A toy robot's knee needs a pivot and a neat round boss on its front face. One piece should do both.

- The thigh is a fork whose outer faces lie 13.2 mm apart, each with a 6 mm hole. Its round knee is 20.5 mm across at those faces.
- The shin's eye, 9 mm thick with a 6 mm hole, lies between.
- On the rear face sits a separate cap. A 2.6 x 8 mm tapping screw comes through its 1.4 mm floor toward this piece.
- The shin moves by 2° only. The pivot carries 12 N when walking, and about 60 N across when the leg is blocked in mid-stroke.
- 900,000 a year; dry indoor use with dust.

Cap and axle are one ABS moulding, which saves a pin and its handling on every knee.

The axle is 5.6 mm at its tip and 5.9 mm at the root, for draft, and runs in the 6 mm holes. It is 13.1 mm long, 0.1 mm less than the fork, so the screw draws both caps onto the thigh. With only 2° of motion, wear is small. At 60 N the axle is sheared on two faces of about 22 mm² each: 1.4 MPa.

A pilot hole runs through its whole length. That also keeps the plastic round it under 2 mm thick, so the cap's face doesn't sink over the axle. The screw bites about 6.5 mm.

The cap is 20.4 mm across, just inside the thigh's round knee, with a rim 4.6 mm high round a dished middle of 2.4 mm. A solid rim would be about 4 mm thick, and sink where it shows. So the cap's underside has a ring groove 2.4 mm deep, 13.6 mm across inside and 16.4 mm outside: it leaves the rim about 2.4 mm thick at most, and the thigh hides it.

CAD program (CadQuery, mm):

```python
"""Front knee cap. The front cap carries the knee's axle."""

import math
import cadquery as cq

PILOT = 2.1
BOSS = 5.6
KNEE_R = 10.5
KNEE_FACE = 6.6

r, long = KNEE_R - 0.3, 2 * KNEE_FACE - 0.1

cap = (
    cq.Workplane("XZ")
    .lineTo(r, 0)
    .threePointArc((r - 0.8, 2.8), (r - 1.9, 4.6))
    .lineTo(6.8, 4.6)
    .lineTo(5, 2.4)
    .lineTo(0, 2.4)
    .close()
    .revolve(360, (0, 0), (0, 1))
)

# a groove under the rim, which would sink if it were solid
groove = (
    cq.Workplane("XZ")
    .polyline([(6.8, -0.1), (8.2, -0.1), (8.15, 2.4), (6.85, 2.4)])
    .close()
    .revolve(360, (0, 0), (0, 1))
)
cap = cap.cut(groove)

axle = cq.Workplane("XY", origin=(0, 0, -long)).circle(BOSS / 2).extrude(long, taper=-0.6)
cap = cap.union(axle)

# Hole for a tapping screw: of its size at half its depth.
mouth, end = -long - 1, 0.4
depth = end - mouth
pilot = (
    cq.Workplane("XY", origin=(0, 0, mouth))
    .circle((PILOT + depth * math.tan(math.radians(0.6))) / 2)
    .extrude(depth, taper=0.6)
)
cap = cap.cut(pilot)

result = cap
```
